Please design the belly cover of a 0.32 kg quadcopter, which also stands on it. Sizes are in mm, x forward, z up from the ground.

- The frame's lower edge lies at z = 5.2, from x = -57 to 41 and 22 to each side. It has 1.1 mm screw holes, 4.5 deep, at x = -28 and 19, y = ±19.8. The screw heads are 1.2 high.
- The battery slides in from the tail. Its underside is 36 wide and runs at z = 4.3, out to x = 23.
- A downward sensor, 8 x 24 x 4, sits at x = 29. Its 4.5 mm lenses are at y = ±8, with a 4 x 7 range finder between them.
- Cooling air enters the frame's front mouth, 41 wide, at x = 36 to 41. Keep grass out, but leave the space above z = 22 free for cables and for the gimbal's plate, which swings there on rubber dampers.

It lands on grass and gravel. We need 200,000 a year.

The cover has to be a skid, a battery floor and an air grille in one, so I mould it in PC-ABS.

- The floor is 1.1 mm thick with its underside at z = 3. Four tapered feet reach the ground, so the 1.2 mm screw heads stay 1.8 mm clear of it.
- Above the floor the tail end is open for the battery. Two ramped rails, 0.8 mm wide, rise to z = 4.25 and leave it 0.05 mm, so it slides on two lines and not on the whole floor.
- Nine upright bars, 1.5 mm thick at 4.3 mm pitch, stand in the air mouth. They leave 2.8 mm gaps at the foot, taper for the mould, and end at z = 19, 3 mm below the cables and the gimbal's plate. At 4 mm pitch the outer two would stand almost 4 mm from the frame's sides, and grass could get in there; at 4.3 mm no gap at the foot is over 2.8 mm.
- Two 4.7 mm holes and a 4.2 x 7.2 mm window suit the sensor, which is glued to the floor.
- Low bosses with 1.6 mm holes meet the frame at the four screws.

The part in FreeCAD (millimetres):

```python
"""Bottom cover."""

import math
import FreeCAD as App
import Part
from FreeCAD import Vector

WALL = 1.1  # moulded shells
DRAFT, SHUT_OFF = 0.7, 3.5  # of walls, and of the edges along which a mould's halves shut on each other
COVE = WALL / 2  # radius of the inside corners between walls
CLEAR_D = 1.6
BOSS_D = 2.9
FRAME_FOOT = 5.2
FRAME_FRONT = 41
FLANK_Y = 21.95
BELLY_SCREWS = [(x, s * 19.8) for x in (-28, 19) for s in (1, -1)]
BELLY_Z = 3
FEET = [(x, s * 15) for x in (-47, 33) for s in (1, -1)]
DOWN_X = 29
BATTERY_RIM = 5.4


def tan(angle):
    return math.tan(math.radians(angle))


def both(half):
    """The whole outline from the corners of its left half."""
    return [*half, *((x, -y, r) for x, y, r in reversed(half) if y)]


def oblong(x0, x1, y0, y1, r=0):
    return [(x0, y0, r), (x1, y0, r), (x1, y1, r), (x0, y1, r)]


def inset(corners, by):
    """The outline moved inward."""
    points = [Vector(x, y, 0) for x, y, _ in corners]
    turn = math.copysign(1, sum(a.cross(b).z for a, b in zip(points, points[1:] + points[:1])))
    moved = []
    for k, (_, _, r) in enumerate(corners):
        u = (points[k] - points[k - 1]).normalize()
        v = (points[(k + 1) % len(points)] - points[k]).normalize()
        p = points[k] + Vector(-u.y - v.y, u.x + v.x, 0) * (turn * by / (1 + u.dot(v)))
        moved.append((p.x, p.y, r and max(r - by * math.copysign(1, turn * u.cross(v).z), 0.25)))
    return moved


def rounded(points, radii):
    """Start, middle and end of the arc at each corner of a closed run of points."""
    arcs = []
    for k, (p, r) in enumerate(zip(points, radii)):
        if not r:
            arcs.append((p, None, p))
            continue
        u = (points[k - 1] - p).normalize()
        v = (points[(k + 1) % len(points)] - p).normalize()
        half = u.getAngle(v) / 2
        middle = p + (u + v).normalize() * (r / math.sin(half) - r)
        arcs.append((p + u * (r / math.tan(half)), middle, p + v * (r / math.tan(half))))
    return arcs


def outline(corners, z):
    arcs = rounded([Vector(x, y, z) for x, y, _ in corners], [r for _, _, r in corners])
    edges = []
    for arc, following in zip(arcs, arcs[1:] + arcs[:1]):
        if arc[1] is not None:
            edges.append(Part.Arc(*arc).toShape())
        edges.append(Part.LineSegment(arc[2], following[0]).toShape())
    return Part.Wire(edges)


def prism(corners, z0, z1, draft):
    """The outline drawn at z0 and extruded to z1, narrowing by the draft."""
    end = inset(corners, abs(z1 - z0) * tan(draft))
    return Part.makeLoft([outline(corners, z0), outline(end, z1)], True, True)


def at_foot(edge):
    c = edge.CenterOfMass
    return any(abs(c.x - x) < 4 and abs(c.y - y) < 2.6 for x, y in FEET)


def at_height(edge, z):
    return abs(edge.CenterOfMass.z - z) < 0.01


BELLY_PLAN = [(-57.6, 0, 60), (-53.6, FLANK_Y, 2), (FRAME_FRONT - 0.4, FLANK_Y, 2)]


def belly_room(wall):
    """The bottom cover's outer body with its four feet, or the room that lies a wall inside it."""
    levels = [(FRAME_FOOT, wall), (BELLY_Z + wall, WALL + 0.1)] if wall else [(FRAME_FOOT, 0), (FRAME_FOOT - 0.9, 0.1), (BELLY_Z, 1)]
    form = Part.makeLoft([outline(inset(both(BELLY_PLAN), by), z) for z, by in levels], True, True)
    form = form.fuse([prism(inset(oblong(x - 4, x + 4, y - 2.6, y + 2.6, 2.2 + wall / 4), wall), BELLY_Z + 1.5, wall, 10) for x, y in FEET])
    if wall:  # around the floor and the bottoms of the feet
        edges = [e for e in form.Edges if at_height(e, wall) or (at_height(e, BELLY_Z + wall) and not at_foot(e))]
    else:  # where the feet meet the belly
        edges = [e for e in form.Edges if at_height(e, BELLY_Z) and at_foot(e)]
    return form.makeFillet(COVE, edges)


def battery_mouth():
    return prism(both([(-62, 27.5, 0), (-52.9, 18.4, 0), (-50, 18.4, 0)]), BELLY_Z + WALL, 9, -SHUT_OFF)


floor = BELLY_Z + WALL
cover = belly_room(0).cut([belly_room(WALL), battery_mouth()]).removeSplitter()

# ramped rails under the battery
rail = [(-54, floor - 0.2), (-51, BATTERY_RIM - WALL - 0.05), (22, BATTERY_RIM - WALL - 0.05), (22, floor - 0.2)]
rails = []
for y in (-10.4, 9.6):
    profile = Part.makePolygon([Vector(x, y, z) for x, z in rail + rail[:1]])
    rails.append(Part.Face(profile).extrude(Vector(0, 0.8, 0)))
cover = cover.fuse(rails).removeSplitter()

# bars of the air intake; the outer two keep grass out at the frame's sides
bars_y = [4.3 * k for k in range(-4, 5)]
cover = cover.fuse([prism(oblong(36.5, 40.1, y - 0.75, y + 0.75), floor - 0.1, 19, DRAFT) for y in bars_y]).removeSplitter()

# coves where the bars meet the floor and the front wall
bar_feet = []
for edge in cover.Edges:
    c = edge.CenterOfMass
    if 36.4 < c.x < 40 and floor - 0.01 < c.z < FRAME_FOOT - 0.1 and any(abs(c.y - y) < 0.8 for y in bars_y):
        bar_feet.append(edge)
cover = cover.makeFillet(COVE - 0.1, bar_feet)

bosses = [Part.makeCylinder(BOSS_D / 2, FRAME_FOOT - floor + 0.2, Vector(x, y - math.copysign(0.1, y), floor - 0.2)) for x, y in BELLY_SCREWS]
holes = [Part.makeCylinder(CLEAR_D / 2, 6, Vector(x, y, 0)) for x, y in BELLY_SCREWS]
cover = cover.fuse(bosses).removeSplitter().cut(holes)

# downward lenses and range finder
windows = [Part.makeCylinder(2.35, floor + 0.1, Vector(DOWN_X, y, 0)) for y in (8, -8)]
finder = outline(oblong(DOWN_X - 2.1, DOWN_X + 2.1, -3.6, 3.6, 1), 0)
windows.append(Part.Face(finder).extrude(Vector(0, 0, floor + 0.1)))
cover = cover.cut(windows)

result = cover
Part.show(result)
```
